This block gives lift inside the belly half of an underwater vehicle's fairing. One a vehicle, 1,000 a year.

Datum: the housing tube's axis, in the plane where the fairing parts; y runs aft, z toward the belly, which is up while the vehicle is built, and the tube's front end is at y = −102.

- Tube and caps: 101.6 mm across, y = −108 to 96.
- Deck sheet under the block: top face 1.52 mm above the plane.
- Shell inside, half width × height, about: 131 × 55 at y = −95; 126 × 57 at −50; 76 × 57 at 35; 64 × 56 at 96; 43 × 45 at 160.
- Thruster bays: radius 40 mm round x = ±123, y = −60, leaning 14° inward with height.
- Shell posts, 7 mm at the foot: x, y = ±92, −11; ±65, 72; ±37, 158.
- Leads up to 4 mm run along both sides of the tube; plugs stand behind the rear cap.
- Tube screws, heads 1.7 mm proud: one on the crown at y = −97, and two at y = 85, one on each side, 30° above the plane.
- A bulkhead stands at y = −108; tabs, screws and leads behind it reach 30 mm above the plane.
- Aft of the rear cap a tow bar, 18 mm across, runs along y, 15 mm above the plane; a lead rises through the shell at x = 0, y = 124.
- Thruster leads come in through the shell's sides: the front pair at y = −60, low over the deck, the rear pair at y = 135, up to 35 mm above the plane. Two tabs of the deck, at x = ±20, y = 174, reach 20 mm above it.
- 150 m depth. A snagged tether can press the tube into the block with some 500 N.

Every free cubic centimetre should lift, so the block fills the room between tube, deck and shell with 0.3 mm of play. It is rigid closed-cell polyurethane of 0.25 g/cm³, a grade for 150 m, and lifts about 0.78 kg a litre in the sea. A weighed charge foams in a closed mould, which gives the shape and a skin in one step.

The underside is a half-round seat of 51.1 mm radius. Over the tube's crown only about 6 mm of foam remains, and about 3.5 mm in the groove that clears the rear screws' heads, at y = 81 to 89. Spread over the seat, 500 N is 500/(102 × 190) = 0.03 MPa on average.

Galleries run beside the tube for the leads; they reach 8 mm above the plane, which leaves 6.5 mm over the deck. Larger hollows clear the plugs and the other fittings. Slots for the shell's posts open sideways, and a 48 mm wide slot is cut in from the front. The walls of galleries and slots lean 1°, so the block leaves its mould and drops over the fitted leads from above.

The part in build123d (millimetres):

```python
"""Foam core."""

from bisect import bisect
from functools import cache
from math import atan2, cos, degrees, hypot, pi, radians, sin, tan
from build123d import *

SIDES = (1, -1)
DRAFT = 1
AXIS_Z = 60
FULLNESS = 2.6
SHELL_DRAFT = 1.5
WALL = 2.5
HULL_ROWS = [(-130, 108, 50), (-113, 123, 55), (-95, 134, 58), (-80, 135, 59), (-50, 129, 60), (-24, 119, 60), (-7, 102, 60), (11, 83, 60),
             (35, 79, 60), (65, 75, 60), (96, 67, 59), (115, 57, 56), (134, 48, 53), (160, 46, 48), (176, 44, 43)]  # y, half width, half height
SCOOP_X, SCOOP_R, SCOOP_LEAN, SCOOP_DRAFT = 123, 37.5, 14, 2
SHELL_POSTS = [(114, -110, False), (92, -11, True), (65, 72, True), (37, 158, True)]  # x, y, whether it clamps the deck
BOSS_D = 7
FOAM_Y, FOAM_W, FOAM_GAP, FOAM_FLOOR, FOAM_FORK = (-107.7, 173), 208, 0.3, 1.8, (24, -78)
FOAM_HEAD_ROOM, FOAM_PLUG_ROOM = (81, 89, 53), (122, 44.5)  # for the tube's rear screws: from y, to y, radius; for the plugs: to y, radius
BELLY_ROOMS = [(0, 57, -112, 100, 8), (0, 110, -112, -89, 32), (48, 100, -66, -36, 8), (30, 74, 88, 121, 14), (37, 70, 114, 158, 22), (0, 70, 118, 140, 37),
               (0, 16, 118, 161, 60), (0, 11, 155, 180, 25), (0, 29, 163, 180, 22)]
FRONT_AT = (127, -60, 12)
TUBE_D = 101.6
TUBE_Y = (-102, 90)
FLANGE_T = 6
REAR_FACE = TUBE_Y[1] + FLANGE_T


def pairs(points):
    """Each point and its mirror image across x = 0."""
    return [(s * x, *rest) for x, *rest in points for s in SIDES]


def smooth(rows, count):
    """Evenly spaced rows on curves that pass through the given ones and never overshoot them."""
    steps = [hypot(b[0] - a[0], b[1] - a[1]) for a, b in zip(rows, rows[1:])]
    knots = [sum(steps[:k]) for k in range(len(rows))]
    rates = [[(v - u) / h for u, v in zip(a, b)] for a, b, h in zip(rows, rows[1:], steps)]
    slopes = [rates[0], *([2 * p * q / (p + q) if p * q > 0 else 0 for p, q in zip(a, b)] for a, b in zip(rates, rates[1:])), rates[-1]]
    out = []
    for s in (knots[-1] * i / (count - 1) for i in range(count)):
        k = min(bisect(knots, s), len(steps)) - 1
        t, h = (s - knots[k]) / steps[k], steps[k]
        out.append([(1 + 2 * t) * (1 - t) ** 2 * a + t * (1 - t) ** 2 * h * p + t * t * (3 - 2 * t) * b + t * t * (t - 1) * h * q
                    for a, b, p, q in zip(rows[k], rows[k + 1], slopes[k], slopes[k + 1])])
    return out


def arch(y, a, b, foot=0):
    """Half a superellipse across the hull, from +x over the crown at b to -x. It leans in by the shells' draft."""
    lean, points = abs(b) * tan(radians(SHELL_DRAFT)), []
    for t in (k * pi / 12 for k in range(13)):
        r = (abs(cos(t)) ** FULLNESS + abs(sin(t)) ** FULLNESS) ** (-1 / FULLNESS)
        points.append(Vector((a - lean * r * sin(t)) * r * cos(t), y, foot + (b - foot) * r * sin(t)))
    ends = [Vector(-lean, 0, way * (b - foot)) * (pi / 12) for way in SIDES]
    return Edge.make_spline(points, ends, parameters=list(range(13)), scale=False)


@cache
def hull_half(inset=0.0):
    """The hull above its parting plane. With an inset it is the room inside, which runs 1 past the rim and the ends."""
    rows, past, wires = smooth(HULL_ROWS, 30), 1 if inset else 0, []
    for k, (y, a, b) in enumerate(rows):
        before, after = rows[max(k - 1, 0)], rows[min(k + 1, len(rows) - 1)]
        a, b = (size - inset * hypot(1, (after[i] - before[i]) / (after[0] - before[0])) for i, size in ((1, a), (2, b)))
        y += past * ((k == len(rows) - 1) - (k == 0))
        wires.append(Wire([arch(y, a, b, -past), Edge.make_line((-a, y, -past), (a, y, -past))]))
    return Solid.make_loft(wires)


def scoops(lean, grow=0.0):
    """The two bays in which the front ducts nest. They lean inward with height, clear of the jet."""
    reach, length = AXIS_Z + 5, 140
    sections = [Pos(SCOOP_X + length / 2 - SCOOP_R - z * tan(radians(lean)), FRONT_AT[1], z)
                * Face(Wire([Edge.make_three_point_arc((SCOOP_R - length / 2, r), (SCOOP_R - length / 2 - r, 0), (SCOOP_R - length / 2, -r)),
                             *Wire.make_polygon([(SCOOP_R - length / 2, -r), (length / 2, -r), (length / 2, r), (SCOOP_R - length / 2, r)], close=False).edges()]))
                for z in (-3, reach) for r in [SCOOP_R + grow + z * tan(radians(SCOOP_DRAFT))]]
    right = Solid.make_loft([face.outer_wire() for face in sections], ruled=True)
    return [right, right.mirror(Plane.YZ)]


def post_place(x, y):
    """A post's place, whose x points at the side wall."""
    before, after = (min(smooth(HULL_ROWS, 150), key=lambda row: abs(row[0] - y - step)) for step in (-4, 4))
    return Pos(x, y) * Rot(0, 0, round(-degrees(atan2(after[1] - before[1], after[0] - before[0]))))


def foam_hollows(rooms):
    """What is left free under a core: the tube with its screws and plugs, and the rooms."""
    r, (head0, head1, head_r), (plug_y, plug_r), step = TUBE_D / 2 + FOAM_GAP, FOAM_HEAD_ROOM, FOAM_PLUG_ROOM, REAR_FACE + FOAM_GAP
    with BuildPart() as room:
        with BuildSketch():
            Polygon((0, FOAM_Y[0] - 1), (r, FOAM_Y[0] - 1), (r, head0 - 1), (head_r, head0), (head_r, head1), (r, head1 + 1), (r, step), (plug_r, step + 1), (plug_r, plug_y - 1), (0, plug_y + 3), align=None)
        revolve(axis=Axis.Y)
        for x0, x1, y0, y1, height in rooms:
            with BuildSketch():
                with Locations(*pairs([((x0 + x1) / 2, (y0 + y1) / 2)]) if x0 else [(0, (y0 + y1) / 2)]):
                    RectangleRounded(x1 - x0 if x0 else 2 * x1, y1 - y0, 4)
            extrude(amount=height, taper=DRAFT)
    return room.part


def foam_core(rooms, lean, post_d, pockets=()):
    """Rigid closed-cell buoyancy foam, shut in between deck, tube and shell"""
    inset, (y0, y1), (fork, fork_y) = WALL + FOAM_GAP, FOAM_Y, FOAM_FORK
    with BuildPart() as foam:
        with BuildSketch(Plane.XY.offset(FOAM_FLOOR)):
            with Locations((0, (y0 + y1) / 2)):
                Rectangle(FOAM_W, y1 - y0)
        extrude(amount=AXIS_Z, taper=DRAFT)
        add(hull_half(inset), mode=Mode.INTERSECT)
        add(scoops(lean, inset), mode=Mode.SUBTRACT)
        add(foam_hollows(rooms), mode=Mode.SUBTRACT)
        with BuildSketch(mode=Mode.PRIVATE) as notch:
            with Locations(*[post_place(x, y) * Pos(FOAM_W / 10, 0) for x, y, on_deck in SHELL_POSTS if on_deck]):
                SlotCenterToCenter(FOAM_W / 5, post_d + 2 * FOAM_GAP)
            mirror(about=Plane.YZ)
            with Locations((0, y0)):
                RectangleRounded(2 * fork, 2 * (fork_y - y0), 8)
        for face in notch.faces():
            extrude(face, AXIS_Z, dir=(0, 0, 1), taper=-DRAFT, mode=Mode.SUBTRACT)
        for pocket in pockets:
            add(pocket, mode=Mode.SUBTRACT)
    return foam.part


@cache
def make_foam_core():
    return foam_core(BELLY_ROOMS, SCOOP_LEAN, BOSS_D)


result = make_foam_core()
```
